A camera crane uses three motors of one size: for the telescope winch, head pan and head tilt. One rear cover must suit all. The datum is the housing's end face on the motor's axis.

- Housing: 166 mm outside, 150 mm bore, four M4 threads on a 158 mm circle.
- Three M6 screws on a 132 mm circle enter from outside through spacers. On head pan they carry the head and camera, 540 N with 120 N m of sway; on the winch, a 100 N m brake.
- Centre: a 25 mm turning shaft, or a slip ring with a 25.8 mm body and two M3 screws on a 38 mm circle, or cables.
- Encoder reader inside: two M3 screws, 33 mm off the axis and 9 mm to each side.
- One motor cable up to 10 mm thick, in a grommet, 64 mm off the axis.
- Dry indoor use; 36 a year.

One cover with every hole pattern is simpler to make and stock than three variants, so the winch and head-tilt motors leave a few holes unused.

The head-pan motor is the hard case, because the cover is then structure: camera and head hang on it. Its four M4 screws see about 540 / 4 + 120 / (2 × 0.079) = 890 N each, well within an M4. The flange is 9 mm thick, and a 2 mm spigot of 149.96 mm centres it in the housing. Together they give the three M6 threads 11 mm of length in aluminium.

The centre hole is 26 mm, which clears the shaft by 0.5 mm all round and lets the slip ring through. A 14 mm hole takes the cable's grommet.

It is turned from 6061, spigot and bore on one axis, and the holes are drilled on the mill. It is anodised black.

The model, in build123d:

```python
"""Small cover."""

import math
from build123d import *

FIT = 0.04  # off a pilot or a bonded seat
CLEAR = {3: 3.6, 4: 4.5, 5: 5.5, 6: 6.6, 8: 9, 10: 11, 12: 13.5, 16: 17.5}  # ISO 273
SINK = {3: 6.5, 4: 8, 5: 9.5, 6: 11, 8: 14.5, 10: 17.5}
SMALL_D = 166
SMALL_COVER = 9
SMALL_BORE = 26
HEAD_MOTOR = dict(d=150, gap=116, bore=98, stack=25, ends=7.5, slots=18)


def on(point, way):
    return Plane(point, z_dir=way).location


def spots(points, z=0, way=1):
    return [on((x, y, z), (0, 0, way)) for x, y in points]


def polar(r, degrees):
    return r * math.cos(math.radians(degrees)), r * math.sin(math.radians(degrees))


def circle(pcd, count, start=0):
    return [polar(pcd / 2, start + 360 * k / count) for k in range(count)]


def grid(xs, ys):
    return [(x, y) for x in xs for y in ys]


def both(size, about=0):
    return about - size, about + size


SMALL_LID = circle(158, 4, 45)
SMALL_BACK = circle(132, 3, 90)
SLIP_RING = circle(38, 2)
SMALL_READER, SMALL_LEADS = grid([33], both(9)), (0, -64)
DOWN = (Align.CENTER, Align.CENTER, Align.MAX)
CUT = Mode.SUBTRACT


def outline(*corners):
    """A polygon through corners (x, y) or (x, y, radius)."""
    with BuildSketch() as shape:
        Polygon(*[c[:2] for c in corners], align=None)
        for x, y, radius in (c for c in corners if len(c) > 2):
            fillet(shape.vertices().sort_by_distance((x, y, 0))[0], radius)
    return shape.sketch


def half_section(*corners, edge=0.5):
    """The half section of a round piece through corners (diameter, z), its square outside edges chamfered."""
    points = [Vector(d / 2, z) for d, z in corners]
    hand = sum(a.cross(b).Z for a, b in zip(points, points[1:] + points[:1]))
    path, drilled = [], min(9, *(p.X for p in points))  # a drilled hole keeps its edge
    for a, b, c in zip(points[-1:] + points[:-1], points, points[1:] + points[:1]):
        come, go = (b - a).normalized(), (c - b).normalized()
        square = edge and b.X > drilled and abs(come.dot(go)) < 0.01 and come.cross(go).Z * hand > 0 and min((b - a).length, (c - b).length) > 2 * edge
        path += [b - come * edge, b + go * edge] if square else [b]
    return Plane.XZ * outline(*[(p.X, p.Y) for p in path])


def bore(d, places, depth):
    with Locations(*places):
        Cylinder(d / 2, depth, align=DOWN, mode=CUT)


def clear(m, places, depth, sink=0):
    bore(CLEAR[m], places, depth)
    if sink:
        bore(SINK[m], places, sink)


spigot = HEAD_MOTOR["d"] - FIT
with BuildPart() as cover:
    revolve(half_section((SMALL_BORE, -SMALL_COVER), (SMALL_D, -SMALL_COVER), (SMALL_D, 0), (spigot, 0), (spigot, 2), (SMALL_BORE, 2)), Axis.Z)
    clear(4, spots(SMALL_LID), SMALL_COVER)
    bore(6, spots(SMALL_BACK, 2), SMALL_COVER + 2)
    bore(3, spots(SMALL_READER + SLIP_RING, 2), SMALL_COVER + 2)
    bore(14, spots([SMALL_LEADS], 2), SMALL_COVER + 2)

result = cover.part
```
